A tracked mower needs a plate on each side to join its main rail to its track beam and to carry the track's gearmotor, 600 a year in all. Take the sprocket's axis as datum. The rail is 80 high with its top 48 above, starts 70 ahead and lies against the plate's inner face. The beam's top is 130 below, and it lies against the outer face. A 30 mm square cross tube ends at the plate, its rear face 117 behind and its top 48 above. A stiffening rib stands 388 ahead. The gearmotor's 110 mm collar passes through 72 above; its four M8 bolts are at 50 either side and 24 above, and 42 either side and 20 below. A pin head of 22 mm sits 173 ahead and 24 above. The hood over the motor ends 152 ahead, and its lower edge runs 49 above. The drive peaks at 150 N m, with a track pull of 1,430 N acting 85 mm outside the plate.

One flat plate can lap both members, since the rail lies on one face and the beam on the other. It is 511 long and 200 high, which covers everything from the rear tube to just past the rib and overlaps the beam by 22 mm for welding.

The 150 N m puts about 780 N on a motor bolt and the track's pull up to 360 more, or 36 MPa together on the edge of its hole in 4 mm plate. The track's pull stands 85 mm off and twists the plate with 122 N m, so I choose S355.

Over the plate's front 234 mm the top edge is stepped down by 8 mm, which leaves a ledge of flat tube for a fillet weld. The motor's opening is an arc of 56 mm radius that breaks out through the top edge. A 26 mm hole clears the pin's head, so the pin can be drawn with the plate welded on. The blank is laser cut, and its edges are broken by 0.3 mm by hand.

CAD program (OpenSCAD, mm):

```openscad
// Side plate. Laps the rail and the track beam, and carries the gearmotor.
// X points forward and Y up; the origin lies 188 ahead of the sprocket's axis and 280 below it, in the middle of the plate's thickness.

$fn = 96;
eps = 0.01;

PLATE_T = 4;
EDGE_BREAK = 0.3;  // along all cut edges, on both faces
CLEAR_8 = 9;  // clearance hole for M8, ISO 273
RAIL_R = 4;
RAIL_TOP = 328;
FRAME_REAR = -305;
SIDE_FRONT = 206;
SIDE_BOTTOM = 128;
CORNER_R = 10;
SPROCKET = [-188, 280];
MOTOR_RISE = 72;
MOTOR_R = 54;
MOTOR_BOLTS = [[-50, 24], [50, 24], [-42, -20], [42, -20]];
REAR_PIVOT = [-15, 304];
PIVOT_HEAD = 22;
HOOD_FRONT = -36;

step = RAIL_TOP - 2 * RAIL_R;

// A plate of a convex profile, with its edges broken on both faces.
module blank() {
    hull() {
        linear_extrude(PLATE_T - 2 * EDGE_BREAK, center = true) children();
        linear_extrude(PLATE_T, center = true) offset(delta = -EDGE_BREAK) children();
    }
}

// A straight cutter of a convex profile, flared at both faces to break the edges that it leaves.
module cutter() {
    linear_extrude(PLATE_T + 2 * eps, center = true) children();
    for (side = [0, 1])
        mirror([0, 0, side])
            hull() {
                translate([0, 0, PLATE_T / 2 - EDGE_BREAK])
                    linear_extrude(eps) children();
                translate([0, 0, PLATE_T / 2 + eps])
                    linear_extrude(eps) offset(delta = EDGE_BREAK + eps) children();
            }
}

module outline() {
    hull() {
        for (x = [FRAME_REAR + CORNER_R, SIDE_FRONT - CORNER_R])
            translate([x, SIDE_BOTTOM + CORNER_R]) circle(CORNER_R);
        translate([FRAME_REAR, SIDE_BOTTOM + CORNER_R])
            square([SIDE_FRONT - FRAME_REAR, RAIL_TOP - SIDE_BOTTOM - CORNER_R]);
    }
}

// The room above the step, ahead of the hood's sloping front.
module step_room(over = 10) {
    polygon([
        [HOOD_FRONT + 8, step],
        [SIDE_FRONT + over, step],
        [SIDE_FRONT + over, RAIL_TOP + over],
        [HOOD_FRONT - over, RAIL_TOP + over]
    ]);
}

difference() {
    blank() outline();
    cutter() step_room();
    translate(SPROCKET + [0, MOTOR_RISE])
        cutter() circle(MOTOR_R + 2, $fn = 240);
    for (p = MOTOR_BOLTS)
        translate(SPROCKET + p) cutter() circle(CLEAR_8 / 2);
    translate(REAR_PIVOT)  // lets the rear crank's pin through
        cutter() circle(PIVOT_HEAD / 2 + 2);
}
```
